- Job: the repeated sheet of a stepper motor's two rotor cores, each 13.5 mm long, with a ring magnet between them
- Stator: 35 mm bore, teeth 0.92 mm wide at 7.2° pitch; the gap is 0.06 mm all round after grinding
- Shaft: straight knurl of 8.12 mm over its crests; the sheets first pass bearing seats of 8.007 mm
- One core must end half a tooth round from the other. The press holds each core on two opposite pins, the ram's pair square to the anvil's, and an operator may drop a core on either way round
- Sheets must stay together as a core before pressing
- Torque: 1.2 N m shared by both cores, up to 2,400 rpm
- Quantity: 2.6 million a year

The sheet carries the magnet's flux out to the teeth.

Fifty teeth match the stator's 7.2° pitch. They are 0.92 mm wide, like the stator's, with round-bottomed gaps 1 mm deep. The outside is 34.88 mm, finished by grinding the assembled rotor.

At this volume the sheets come from a progressive die, in 0.5 mm M400-50A silicon steel. The 8.03 mm bore slips over the bearing seats and takes 0.09 mm of grip on the knurl.

Two 4 mm holes, 11 mm from the axis, take the press pins. They lie on the line of two opposite teeth. Half a turn is 25 whole teeth, so a core dropped on either way round stands the same. A quarter turn is twelve and a half teeth, so the square pins give the half-tooth offset without any measuring.

Four half-sheared dimples, 2 mm across, lock each sheet to the next.

The model, in CadQuery:

```python
"""Rotor lamination."""

import math
import cadquery as cq

SHEET = 0.5
BORE = 35
AIR_GAP = 0.06  # at its least; fits, run-outs, heat and the rated side load take 0.056 of it at worst
ROTOR_TEETH = 50
TOOTH_W = 0.92
TOOTH_DEPTH = 1
DIMPLE_D = 2  # half-sheared interlocks
DIMPLE_H = 0.25
DIMPLE_GRIP = 0.02  # each peg is so much larger than the pit that it is pressed into
ROTOR_DIMPLE_AT = 11
INDEX_HOLE = 4  # two to a core, for the press pins that set the cores to each other
DIMPLES = 4
ROTOR_D = BORE - 2 * AIR_GAP
TOOTH_ANGLE = 360 / ROTOR_TEETH
CORE_BORE = 8.03  # passes over the journals


def polar(radius, angle):
    return radius * math.cos(math.radians(angle)), radius * math.sin(math.radians(angle))


def tooth_grooves(radius):
    """Round-bottomed gaps between the teeth, whose tips lie at that radius."""
    width = radius * math.radians(TOOTH_ANGLE) - TOOTH_W
    return (
        cq.Workplane("XY")
        .polarArray(radius, TOOTH_ANGLE / 2, 360, ROTOR_TEETH)
        .slot2D(2 * TOOTH_DEPTH, width)
        .extrude(SHEET)
    )


def rotor_dimples():
    return [polar(ROTOR_DIMPLE_AT, 360 * (k + 0.5) / DIMPLES) for k in range(DIMPLES)]


def index_holes():
    """On the line of two opposite teeth, so that the teeth stand alike whichever way a core is dropped on its two pins."""
    return [polar(ROTOR_DIMPLE_AT, angle) for angle in (0, 180)]


dimples = rotor_dimples()

sheet = (
    cq.Workplane("XY")
    .circle(ROTOR_D / 2)
    .circle(CORE_BORE / 2)
    .pushPoints(index_holes())
    .circle(INDEX_HOLE / 2)
    .extrude(SHEET)
    .cut(tooth_grooves(ROTOR_D / 2))
)

pits = cq.Workplane("XY").pushPoints(dimples).circle(DIMPLE_D / 2).extrude(DIMPLE_H)
pegs = (
    cq.Workplane("XY")
    .workplane(offset=SHEET)
    .pushPoints(dimples)
    .circle((DIMPLE_D + DIMPLE_GRIP) / 2)
    .extrude(DIMPLE_H)
)

result = sheet.cut(pits).union(pegs)
```
